- Meshes with the steering ring gear of a driverless truck. One copy drives the ring; a second turns the angle encoder.
- Ring gear: module 3, 84 teeth, 20 degree pressure angle, 20 mm face, teeth cut 0.15 mm thin. The centres are 153 mm apart.
- Shaft: 16 mm across with a 5 mm parallel key, a 20 mm shoulder above, and an M6 thread in its lower end. The seat is 23.5 mm long.
- A bearing ring overhangs the mesh, 5 mm above the ring gear's upper face.
- Load: 380 N m peak at the ring, in both directions, at up to 90 degrees a second.
- Play shows up directly as steering error.
- 400 a year.

A centre distance of 153 with 84 teeth of module 3 leaves 18 teeth here, just enough to avoid undercut at 20 degrees. The pitch circle is 54 and the tips are at 60.

The peak tooth force is 380 N m / 126 mm = 3.0 kN. Over a 20 mm face with a form factor of 0.31 that bends the root with about 160 MPa, so 42CrMo4 has a good reserve for reversing shocks. The teeth are cut 0.15 thin, which gives 0.3 of backlash with the ring's.

It is 24 long: 2 more than the ring on each side, so small height errors cost no contact, and still 3 below the bearing. It also stands 0.5 past the shaft's end, so a screw and washer clamp it to the shoulder. It is turned, reamed to 16, broached for the key and hobbed.

The model, in CadQuery:

```python
"""Pinion."""

import math
import cadquery as cq

SIDES = (-1, 1)  # the two flanks of a tooth


def polar(r, angle):
    return r * math.cos(math.radians(angle)), r * math.sin(math.radians(angle))


MODULE = 3
PINION_TEETH = 18
BACKLASH = 0.15
PINION_T = 24


def teeth(count):
    """The outline of an involute spur wheel, with a tooth on the X axis."""
    pitch, angle = MODULE * count / 2, math.radians(20)
    base, tip, root = pitch * math.cos(angle), pitch + MODULE, pitch - 1.25 * MODULE
    involute = lambda a: math.tan(a) - a
    half = lambda r: math.degrees((math.pi * MODULE / 2 - BACKLASH) / (2 * pitch) + involute(angle) - involute(math.acos(min(base / r, 1))))
    radii = [base + (tip - base) * k / 4 for k in range(5)]
    wheel = cq.Workplane("XY").moveTo(*polar(root, -half(root)))
    for mid in (360 * k / count for k in range(count)):
        rising, falling = [[polar(r, mid + s * half(r)) for r in radii] for s in SIDES]
        wheel = (
            wheel.lineTo(*rising[0])
            .spline(rising[1:], includeCurrent=True)
            .threePointArc(polar(tip, mid), falling[-1])
            .spline(falling[-2::-1], includeCurrent=True)
            .lineTo(*polar(root, mid + half(root)))
            .threePointArc(polar(root, mid + 180 / count), polar(root, mid + 360 / count - half(root)))
        )
    return wheel.close()


gear = teeth(PINION_TEETH).moveTo(0, 0).circle(16 / 2).extrude(PINION_T)
gear = gear.moveTo(10.3 / 2, 0).rect(10.3, 5).cutBlind(PINION_T)  # DIN 6885 keyway

result = gear
```
